- Part of a lighting panelboard: takes current from the middle phase bar to a breaker on each side, 20 A each.
- Measure from the bar's centreline and front face.
- The bar is tapped M4 on the centreline. The screw has a 9 mm washer and is driven from the front.
- A plastic barrier, 2 mm thick, lies on the bar. Its opening around the screw is 18.4 mm across the cabinet and 9.8 mm high.
- Breakers bolt on with M4 screws 14.2 mm to either side, on a face 11.5 mm in front of the bar.
- Other makes plug onto tabs 6.35 mm wide, face 15 mm in front, between about 25 and 30 mm out. Barrier ribs can back these tabs 12.5 mm in front.
- Connectors of other phases lie 19.05 mm above and below, behind plastic walls.
- Unventilated cabinet; 84,000 a year.

Both breakers sit symmetrically about the bar, so the part is a saddle: a foot on the bar, a leg up to each pad, and a plug-on tab beyond each pad. It is stamped from 2.5 mm copper strip and tinned.

**Width:** 9.5 mm is just over the screw's 9 mm washer. In the 9.8 mm opening it leaves 0.15 mm each side, so the barrier keeps the saddle square while the screw is tightened.

**Foot:** the flat between the bends is 9.2 mm long, enough for the washer. Its contact is 9.2 × 9.5 − 16 = 71 mm², or about 0.56 A/mm² at 40 A.

**Legs and tabs:** each leg carries one pole, 20 / (9.5 × 2.5) = 0.84 A/mm². The tabs narrow to 6.35 mm and rest on the barrier's ribs, which take the push of a plug-on breaker.

**Threads:** each M4 hole's edge lies about 0.5 mm from a leg's bend. Folding would distort it, so it is drilled and tapped afterwards.

The model, in OpenSCAD:

```openscad
// Centre connector.

$fn = 96;

SIDES = [-1, 1];
M4 = 4;
M4_CLEAR = 4.5;
BLANK_CORNER = 0.7;
CONNECTOR_THICK = 2.5;
CONNECTOR_RADIUS = 2;
CENTRE_CONNECTOR_WIDTH = 9.5;
STAB_WIDTH = 6.35;
PAD_HALF = 17.3;
PAD_HEIGHT = 11.5;
STAB_HALF = 30.5;
STAB_HEIGHT = 15;
LINE_SCREW_X = 14.2;
STAB_KNEE_X = PAD_HALF + 3;
STAB_RAMP = 4;
SADDLE_TOP_X = 9;
SADDLE_FOOT_X = 7.3;
eps = 0.01;

function mirrored(path) =
    concat(path, [for (i = [len(path) - 1 : -1 : 0]) [-path[i].x, path[i].y]]);

PAD_MID = PAD_HEIGHT - CONNECTOR_THICK / 2;
STAB_MID = STAB_HEIGHT - CONNECTOR_THICK / 2;
STAB_PATH = [[STAB_HALF, STAB_MID], [STAB_KNEE_X + STAB_RAMP, STAB_MID], [STAB_KNEE_X, PAD_MID]];
CENTRE_CONNECTOR_PATH = mirrored(concat(STAB_PATH,
    [[SADDLE_TOP_X, PAD_MID], [SADDLE_FOOT_X, CONNECTOR_THICK / 2]]));

function unit(v) = v / norm(v);
function left(way) = [-way.y, way.x];

// Arc round one corner of the middle line, shifted to its left by shift.
function bend(before, corner, after, radius, shift) =
    let (
        a = unit(corner - before),
        b = unit(after - corner),
        turn = atan2(a.x * b.y - a.y * b.x, a * b),
        setback = radius * tan(abs(turn) / 2),
        centre = corner - a * setback + left(a) * sign(turn) * radius,
        start = atan2(a.y, a.x),
        steps = ceil($fn * abs(turn) / 360)
    )
    [for (i = [0 : steps])
        let (angle = start + turn * i / steps)
        centre + [-sin(angle), cos(angle)] * (shift - sign(turn) * radius)];

// One face of the folded sheet, from end to end.
function strip_side(path, radius, shift) =
    let (n = len(path) - 1)
    concat(
        [path[0] + left(unit(path[1] - path[0])) * shift],
        [for (k = [1 : n - 1])
            each bend(path[k - 1], path[k], path[k + 1], radius, shift)],
        [path[n] + left(unit(path[n] - path[n - 1])) * shift]
    );

// Section of a folded sheet: path is its middle line, radius the inside of every bend.
module strip(path, thick, radius) {
    one = strip_side(path, radius + thick / 2, thick / 2);
    other = strip_side(path, radius + thick / 2, -thick / 2);
    polygon(concat(one, [for (i = [len(other) - 1 : -1 : 0]) other[i]]));
}

module rounded(points, radius) {
    offset(r = radius) offset(delta = -radius) polygon(points);
}

module pierce() {
    translate([0, 0, -eps])
        linear_extrude(STAB_HEIGHT + 2 * eps) children();
}

// Pad tapped M4 for two bolt-on breakers, between two 1/4 in stabs for plug-on ones.
module connector(path, width) {
    notch = [[PAD_HALF, STAB_WIDTH / 2], [STAB_HALF + 1, STAB_WIDTH / 2],
             [STAB_HALF + 1, width], [PAD_HALF, width]];
    difference() {
        rotate([90, 0, 0])
            linear_extrude(width, center = true)
                strip(path, CONNECTOR_THICK, CONNECTOR_RADIUS);
        for (side = SIDES, edge = SIDES)
            pierce() rounded([for (p = notch) [side * p.x, edge * p.y]], BLANK_CORNER);
        for (side = SIDES)
            pierce() translate([side * LINE_SCREW_X, 0]) circle(d = M4);
    }
}

difference() {
    connector(CENTRE_CONNECTOR_PATH, CENTRE_CONNECTOR_WIDTH);
    pierce() circle(d = M4_CLEAR);
}
```
